Job: close the outboard end of a wing panel on an unmanned aircraft and carry the wing tip, which is glued on. There are two per aircraft, so 200 a year.

x runs aft from the leading edge at the wing's root, z up from the chord plane. At this rib the insides of the skins, upper and lower, are at 9.3/−6.8 at x 81, 18.6/−9.8 at 102, 27.6/−8.7 at 158, 26.0/−6.6 at 214 and 17.6/−4.2 at 269. They meet at x 353. The leading strip ends at x 81.

Two spar webs, 4 mm thick, start at x 146 and x 291 and are slotted from above to half height. The tip has two pegs, 6 mm in diameter and 6 long, at x 175, z 10.0 and x 262, z 7.3. It is open inside from x 190 to 247.

The tip's lift is only 16 N at 3.8 g. Knocks in the hangar are worse.

Knocks on the tip decide the thickness, not the 16 N of lift. I use 6 mm birch plywood. It gives the tip a solid glue face, gives the skins a broad edge, and takes the pegs' full 6 mm length.

The peg holes are 6.2 mm, on the middle line of the section. They set the tip's position while the glue cures and carry sideways blows in shear.

Both spar slots open downward to half height, so the rib drops over the spars. The outline is 0.1 mm inside the skins and stops square at x 343, before the section becomes too thin to cut cleanly.

Two long openings save weight, one ahead of the front spar and one from x 190 to 247 that matches the opening in the tip. They leave 6 to 7 mm of wood to the skins. All of it is one laser cut.

The part in FreeCAD (millimetres):

```python
"""Outer rib 7, drawn lying flat: x is the wing's x, y is the wing's z, and the thickness runs along z."""

import math
import FreeCAD as App
import Part
from FreeCAD import Vector

BOND = 0.1      # glue line
SKIN = 1                                # birch aircraft plywood with its grain at 45 degrees to the span, for torsion
NOSE_LAND = 0.026
ROOT_CHORD, TIP_CHORD, TIP_SETBACK = 400, 280, 73
WING_THICK, WING_CAMBER = 0.13, 0.036   # of the chord
WEDGE = 0.7                             # aft of this share of the chord both faces are flat
PANEL = 1052
WEB_X, REAR_X = 146, 291                       # front faces of the main and rear spars
OUTER_WEB = 4
REAR_WEB = 4
HEAVY_RIB = 6
TIP_PEGS = (175, 262)


def foil(chord, thick, camber, u, side, out=0.0):
    """A point (x, z) of an aerofoil with a NACA four-digit nose, whose skin is SKIN thick: on the skin's inside, or out from it. u runs from 0 at the nose to 1 at the tail; side 1 is the upper face."""
    def on(v):
        f = v * v
        hump = lambda crest: 1 - (min(f, WEDGE) - crest) * (min(f, WEDGE) - crest + 2 * max(f - WEDGE, 0)) / ((WEDGE - crest) * (2 - WEDGE - crest))
        nose = 5 * (0.2969 * v - math.copysign(0.126 * f + 0.3516 * f ** 2 - 0.2843 * f ** 3 + 0.1036 * f ** 4, v))
        half = thick * (nose if f < 0.3 else hump(0.3) / 2)
        mean = camber * (1 - (f / 0.4 - 1) ** 2 if f < 0.4 else hump(0.4))
        return SKIN + (chord - SKIN) * f, (chord - SKIN) * (mean + side * half)
    (x, z), (xa, za), (xb, zb) = on(u), on(u - 1e-4), on(u + 1e-4)
    run = math.hypot(xb - xa, zb - za)
    return (x, side * out) if u >= 1 else (x - side * out * (zb - za) / run, z + side * out * (xb - xa) / run)


def foil_u(chord, x):
    return math.sqrt((x - SKIN) / (chord - SKIN))


def outer_foil(y):
    return TIP_SETBACK * y / PANEL, ROOT_CHORD + (TIP_CHORD - ROOT_CHORD) * y / PANEL, WING_THICK, WING_CAMBER


def foil_edge(panel, y, side, out, start, end):
    """One face of the aerofoil as a spline, from x = start to x = end."""
    lead, chord, thick, camber = panel(y)
    first, last = foil_u(chord, start - lead), foil_u(chord, end - lead)
    points = [foil(chord, thick, camber, first + (last - first) * k / 16, side, out) for k in range(17)]
    curve = Part.BSplineCurve()
    curve.interpolate(Points=[Vector(lead + x, z, 0) for x, z in points], Parameters=[float(k) for k in range(17)])
    return curve.toShape()


def core_wire(panel, y, start, end, out=-BOND):
    """A panel's section at y from x = start to x = end."""
    upper, lower = (foil_edge(panel, y, side, out, start, end) for side in (1, -1))
    return Part.Wire([upper, Part.makeLine(upper.valueAt(upper.LastParameter), lower.valueAt(lower.LastParameter)),
                      lower, Part.makeLine(lower.valueAt(lower.FirstParameter), upper.valueAt(upper.FirstParameter))])


def middle(panel, x, y):
    """The height of a panel's middle, and half of the room between its skins."""
    lead, chord, thick, camber = panel(y)
    top, bottom = (foil(chord, thick, camber, foil_u(chord, x - lead), side)[1] for side in (1, -1))
    return (top + bottom) / 2, (top - bottom) / 2


def nose_end(panel, y):
    """The x of the leading strip's back."""
    lead, chord, *_ = panel(y)
    return lead + SKIN + (chord - SKIN) * NOSE_LAND


def patch(x, y):
    """A rectangle between two values of x and of y."""
    return Part.Face(Part.makePolygon([Vector(x[0], y[0], 0), Vector(x[1], y[0], 0), Vector(x[1], y[1], 0),
                                       Vector(x[0], y[1], 0), Vector(x[0], y[0], 0)]))


def disc(x, y, d):
    return Part.Face(Part.Wire(Part.makeCircle(d / 2, Vector(x, y, 0))))


def teardrop(a, ra, b, rb):
    """Two circles and the belt round them."""
    a, b = Vector(a[0], a[1], 0), Vector(b[0], b[1], 0)
    length = (b - a).Length
    along = (b - a) * (1 / length)
    lean = (ra - rb) / length
    left, right = (along * lean + Vector(-along.y, along.x, 0) * (s * math.sqrt(1 - lean ** 2)) for s in (1, -1))
    return Part.Face(Part.Wire([Part.makeLine(a + right * ra, b + right * rb),
                                Part.Arc(b + right * rb, b + along * rb, b + left * rb).toShape(),
                                Part.makeLine(b + left * rb, a + left * ra),
                                Part.Arc(a + left * ra, a - along * ra, a + right * ra).toShape()]))


def flat(thickness, outline, openings):
    """A piece cut from sheet, lying on z = 0."""
    up = Vector(0, 0, thickness)
    return outline.extrude(up).cut([opening.extrude(up) for opening in openings])


def lightening(panel, y, x0, x1, margin=7):
    (z0, r0), (z1, r1) = middle(panel, x0, y), middle(panel, x1, y)
    return teardrop((x0, z0), round(r0 - margin), (x1, z1), round(r1 - margin))


def spar_slot(panel, y, x, thickness):
    """The rib's half of a cross joint: open below."""
    return patch((x - BOND, x + thickness + BOND), (-40, middle(panel, x, y)[0] + BOND))


def rib_face(panel, y, end):
    """From the leading strip to x = end."""
    return Part.Face(core_wire(panel, y, nose_end(panel, y) + BOND, end))


inboard, thickness = PANEL - HEAVY_RIB, HEAVY_RIB   # inboard face, thickness
y = inboard + thickness
lead, chord, *_ = outer_foil(y)
openings = [spar_slot(outer_foil, y, WEB_X, OUTER_WEB), lightening(outer_foil, y, lead + 32, 124)]
openings += [spar_slot(outer_foil, y, REAR_X, REAR_WEB), lightening(outer_foil, y, 200, 240), *(disc(x, middle(outer_foil, x, y)[0], 6.2) for x in TIP_PEGS)]

result = flat(thickness, rib_face(outer_foil, y, lead + chord - 10), openings)
Part.show(result)
```
